This is the upper end of a telescopic strut, linking its sliding half to a tilting joint. Take the joint's Ø3 pin as datum. The pin sits in two M7 x 0.5 bushes, and the joint between them, with its washers, is 13 mm wide. Nuts on the bushes bear on outer faces 18.5 mm apart. Behind the pin, a sleeve with an M22 x 0.5 thread ends at 12.5 mm and its lock ring at 9.7 mm. A nut carrier's flange bears at 15 mm, and its M10 x 0.5 spigot reaches to 9.8 mm; the screw inside must stay shut in, and with the strut fully retracted its tip comes to 8.55 mm. The joint swings 33°, and a clamp bar then comes to 8.6 mm behind the pin, within 11 mm of the strut's axis. Past the pin the fork swings in a plate's slot, 16.2 mm wide, whose floor lies 11.1 mm from the pin when the joint is square. Peak force is 150 N either way. 1,800 are needed each year.

Everything stacks in 15 mm behind the pin. I turn the part from stainless 303, with the M22 and M10 threads and the carrier's seat in one chucking so that they run true. The fork is milled afterwards.

The fork's gap is 13.5 mm, which leaves two 2.5 mm cheeks and five turns of thread for each bush. Peak pull is 75 N a cheek, borne by 1.5 mm of steel over the bush's thread at about 85 MPa, an estimate to be tested. So swing decides the sizes.

The fork's root lies 7.5 mm behind the pin. The carrier's hole ends at 8.3 mm, 0.25 mm clear of the screw's tip, so a 0.8 mm floor closes off the screw. Beside the cheeks a shoulder at 7.5 mm would strike the clamp bar, so it is cut back to 9.5 mm, just clear of the lock ring. The cheeks' tips end 6 mm past the pin, with 3 mm corners cut off to swing in the plate's slot.

The part in FreeCAD (millimetres):

```python
"""Head."""

import FreeCAD as App
import Part
from FreeCAD import Vector

FINE = 0.5  # pitch of all fine threads
BREAK = 0.3  # lead-in and edge chamfers
FORK_GAP, FORK_W, CHEEK_W, FORK_ROOT, FORK_TIP = 13.5, 18.5, 13, 7.5, 6  # root and tip count from the pin
FORK_FILLET, FORK_CORNER, FORK_D = 2, 3, 21.3  # the sleeve's thread passes over the cheeks' corners
TIP_NOTCH_W, TIP_NOTCH_DEPTH = 4, 1  # in the tip of each cheek
HEAD_SHOULDER = 9.5  # beside its cheeks the head is cut back further than the fork's root, to swing past the clamps
BUSH_THREAD = 7
STRUT_THREAD = 22
HEAD_RIM, HEAD_THREAD_TO, HEAD_FLOOR = -15, -9.05, -8.3  # the hole is blind: the head shuts the screw in
CARRIER_THREAD = 10


def round_floor(box):
    """The box with its two long bottom edges rounded."""
    floor = box.BoundBox.ZMin
    edges = [e for e in box.Edges if e.CenterOfMass.z < floor + 0.1 and e.Length > 1.5 * STRUT_THREAD]
    return box.makeFillet(FORK_FILLET, edges)


def fork_cuts(shoulder):
    """What is milled off a round end to leave two cheeks; the pin lies along x, the tips point to +z."""
    reach = STRUT_THREAD
    cuts = [round_floor(Part.makeBox(FORK_GAP, 2 * reach, reach, Vector(-FORK_GAP / 2, -reach, -FORK_ROOT)))]
    for x in (-FORK_W / 2 - reach, FORK_W / 2):
        cuts.append(Part.makeBox(reach, 2 * reach, reach, Vector(x, -reach, -FORK_ROOT)))

    for y in (-CHEEK_W / 2 - reach, CHEEK_W / 2):
        cuts.append(round_floor(Part.makeBox(2 * reach, reach, reach, Vector(-reach, y, -shoulder))))
    for y in (-CHEEK_W / 2, CHEEK_W / 2):
        corner = Part.makePolygon([
            Vector(-reach, y + FORK_CORNER, FORK_TIP),
            Vector(-reach, y, FORK_TIP + FORK_CORNER),
            Vector(-reach, y - FORK_CORNER, FORK_TIP),
            Vector(-reach, y, FORK_TIP - FORK_CORNER),
            Vector(-reach, y + FORK_CORNER, FORK_TIP),
        ])
        cuts.append(Part.Face(corner).extrude(Vector(2 * reach, 0, 0)))
    cuts.append(Part.makeBox(2 * reach, TIP_NOTCH_W, 2 * TIP_NOTCH_DEPTH,
                             Vector(-reach, -TIP_NOTCH_W / 2, FORK_TIP - TIP_NOTCH_DEPTH)))

    base = Vector(0, 0, -FORK_ROOT)
    ring = Part.makeCylinder(reach, reach + FORK_ROOT, base)
    cuts.append(ring.cut(Part.makeCylinder(FORK_D / 2, reach + FORK_ROOT, base)))
    cuts.append(Part.makeCylinder(BUSH_THREAD / 2, 2 * reach, Vector(-reach, 0, 0), Vector(1, 0, 0)))
    return cuts


rim = Vector(0, 0, HEAD_RIM)
head = Part.makeCylinder(STRUT_THREAD / 2, FORK_TIP - HEAD_RIM, rim)
head = head.makeChamfer(BREAK, [e for e in head.Edges if e.CenterOfMass.z < HEAD_RIM + 0.1])
head = head.cut(Part.makeCylinder(CARRIER_THREAD / 2, HEAD_THREAD_TO - HEAD_RIM, rim))
head = head.cut(Part.makeCylinder((CARRIER_THREAD - FINE) / 2, HEAD_FLOOR - HEAD_RIM, rim))
head = head.cut(fork_cuts(HEAD_SHOULDER))

result = head.removeSplitter()
Part.show(result)
```
